Please design the fixed axle for the idler at a robot flipper's tip, 240 a year. It stands between two 6 mm plates whose inner faces are 86 mm apart. Take the inner plate's face as zero.

Both plates have slots 8.5 mm wide and 50 long, along which the axle is shifted to tension the track and then locked, from outside, with a spanner. The idler is 76 mm long over its two 15 x 32 x 9 mm ball bearings, which lie flush with its ends and are centred between the plates. The inner rings measure 20.4 mm outside; nothing fixed may touch the seals or outer rings. The idler goes on from the outer side, and a loose spacer then fills the last 4.7 mm. Leave the bearings 0.3 mm of end play.

One flipper can put 1.6 kN on the idler. Mud and water reach everything.

The bearings fix the main diameter at 15 mm, made 14.98 over the zinc so that they slide on by hand. Strength is no problem: each bearing carries 800 N, 9.5 mm from its plate, which bends the axle at about 25 MPa even with a tapped hole through the section.

The locking force needs more care, because the axle stands over an 8.5 mm slot. A 24 mm foot at the inner end bridges the slot and bears on the plate at both sides. A step of 20 mm follows, which touches only the bearing's inner ring, 5 mm from the plate.

The axle ends at 81.3 mm, where the spacer takes over, and that leaves the 0.3 mm of play. Each end has an M8 thread 20 mm deep for a bolt from outside.

It is turned from C45 bar in one piece and zinc plated against the wet. Zinc of 8 to 10 µm adds up to 0.02 mm to the diameter, so the bearings' seat is turned to 14.96 before plating.

The part in CadQuery (millimetres):

```python
"""Tip axle."""

import cadquery as cq

PITCH = {3: 0.5, 4: 0.7, 5: 0.8, 6: 1, 8: 1.25, 12: 1.75, 45: 1.5}
IDLER_W = 60
IDLER_HUB_L = 8
IDLER_L = IDLER_W + 2 * IDLER_HUB_L
STUB_D = 14.98
STUB_SHOULDER = 20
TIP_FOOT = 24
END_PLAY = 0.3
AXLE_TAP = (8, 20, 24)  # thread, tapped depth, drilled depth
PLATE_GAP = 86


def blind_thread(d, tapped, drilled):
    """A blind tapped hole that runs down from z = 0 and ends in the drill's point."""
    core = round(d - PITCH[d] + 0.01, 1)
    return (
        cq.Workplane("XZ")
        .polyline([(0, 0), (d / 2, 0), (d / 2, -tapped), (core / 2, -tapped), (core / 2, -drilled), (0, -drilled - 0.3 * core)])
        .close()
        .revolve(360, (0, 0, 0), (0, 1, 0))
    )


TIP_COLLAR = (PLATE_GAP - IDLER_L) / 2
TIP_L = TIP_COLLAR + IDLER_L + END_PLAY

axle = (
    cq.Workplane("XY")
    .circle(TIP_FOOT / 2)
    .extrude(TIP_COLLAR - 1.5)
    .faces("<Z").edges().chamfer(0.4)
    .faces(">Z").edges().chamfer(0.3)
    .faces(">Z").workplane()
    .circle(STUB_SHOULDER / 2)
    .extrude(1.5)
    .faces(">Z").workplane()
    .circle(STUB_D / 2)
    .extrude(TIP_L - TIP_COLLAR)
    .faces(">Z").edges().chamfer(0.6)
)

thread = blind_thread(*AXLE_TAP)
result = (
    axle
    .cut(thread.translate((0, 0, TIP_L)))
    .cut(thread.rotate((0, 0, 0), (1, 0, 0), 180))
)
```
